This pawl carries the pull of a breaker's handle to the camshaft that stretches the closing springs. It rides on a carrier that swings 220° about the camshaft, on a 7.95 mm pin at 40 mm radius, with 8.5 mm of width between carrier and clip.

It pushes a 10 mm wide disc of 31 mm radius with one notch, whose floor is at 24 mm radius. The notch's end is the tooth, its face radial from 26.2 to 31 mm; elsewhere the pawl slides on the rim. A light spring of about 1 N keeps the pawl down; its other end is on the carrier, some 26 mm from the pin toward the tooth and 18 mm outward.

While the breaker is closed the pawl must stay clear of the tooth. For that, a shoe with its inner face at 59.2 mm radius presses on the pawl from outside, on the far side of its pin.

At the operator's limit the carrier gives 21.4 Nm, or 820 N at 26.2 mm radius. Greased, indoors, 2,000 a year.

The pawl lies along the tangent at 24 mm radius, so its nose stands √(40² - 24²) = 32 mm from the pin. A square end would be parallel to a radial tooth face. It would meet that face between 26.2 and 29 mm radius, so the load would pass 2.2 to 5 mm outside the pin and push the pawl out. To keep it in would take friction of 2.2 / 32 = 0.07 to 5 / 32 = 0.16, and greased steel gives about 0.1.

Such a pawl could be thrown out under a full pull, and the handle would then jerk free in the operator's hand. So the nose's end leans 12° toward the pawl's pin, from the nose's inner edge outward. The disc's designer is asked to lean the tooth's face alike, from the notch's floor outward, which brings its tip (31 - 24) × tan 12° = 1.5 mm nearer the pin; on a radial face the nose would bear only on an edge. Beyond some 10° the load draws the pawl in without friction; with grease, that is to be tested.

The nose is 5.9 mm high and 8 mm wide, but only 2.8 mm of its height bears on the tooth: 820 N / 22 mm² = 37 MPa.

Behind the pin a tail reaches 24 mm and ends in a 4 mm radius. The shoe presses it inward and turns the pawl by 16°. That lifts the pawl clear of the tooth, by 1.0 mm at the closest.

A 3 mm thick ear with a 3 mm hole takes the spring's hook.

It is milled from 16MnCr5. Nose and eye are case-hardened to 60 HRC against wear, and the bore is ground. The thin ear is left soft, because a hard case would make it brittle.

The part in CadQuery (millimetres):

```python
"""Pawl."""

import math
import cadquery as cq


def polar(radius, angle, about=(0, 0)):
    return (about[0] + radius * math.cos(math.radians(angle)), about[1] + radius * math.sin(math.radians(angle)))


def heading(start, end):
    return math.degrees(math.atan2(end[1] - start[1], end[0] - start[0]))


PIN_D = 8
PAWL_R = 40
TOOTH_R = 24
PAWL_REACH = math.sqrt(PAWL_R**2 - TOOTH_R**2)
NOSE_LEAN = 12  # degrees toward the pin, as the tooth's face, so the load draws the pawl in
PAWL_T = 8
PAWL_EAR = (0, 15.5)
PAWL_TAIL = polar(24, 190)


def lever(hub, end, thickness):
    """Round end (centre, radius), tied to the hub by its tangents."""
    (middle, big), (centre, small) = hub, end
    way = heading(middle, centre)
    spread = math.degrees(math.acos((big - small) / math.dist(middle, centre)))
    return (
        cq.Workplane("XY")
        .moveTo(*polar(big, way + spread, middle))
        .threePointArc(polar(big, way + 180, middle), polar(big, way - spread, middle))
        .lineTo(*polar(small, way - spread, centre))
        .threePointArc(polar(small, way, centre), polar(small, way + spread, centre))
        .close()
        .extrude(thickness)
    )


O = (0, 0)

ear = PAWL_EAR[1] + 1.5
nose_back = (6 - 0.1) * math.tan(math.radians(NOSE_LEAN))

tooth_arm = (
    cq.Workplane("XY")
    .polyline([(0, 0.1), (PAWL_REACH - 0.1, 0.1), (PAWL_REACH - 0.1 - nose_back, 6), (0, 6)])
    .close()
    .extrude(PAWL_T)
    .edges("|Z and >Y")
    .edges(">X")
    .fillet(1)
)
spring_ear = (
    cq.Workplane("XY")
    .polyline([(-1.5, 1), (1.5, 1), (1.5, ear), (-1.5, ear)])
    .close()
    .extrude(PAWL_T)
    .edges("|Z and >Y")
    .fillet(1)
)

pawl = lever((O, 7.5), (PAWL_TAIL, 4), PAWL_T).union(tooth_arm.union(spring_ear))

# Rounds the sharp inside corners around the hub, as the cutter leaves them.
pawl = (
    pawl.edges("|Z")
    .edges(cq.selectors.BoxSelector((-2, 0, 0), (8, 8, PAWL_T)))
    .fillet(2)
)

ear_hole = (
    cq.Workplane("YZ", origin=(-2, 0, 0))
    .moveTo(PAWL_EAR[1] - 2.5, PAWL_T / 2)
    .circle(3 / 2)
    .extrude(4)
)
pin_hole = cq.Workplane("XY").circle(PIN_D / 2).extrude(PAWL_T)

result = pawl.cut(ear_hole).cut(pin_hole)
```
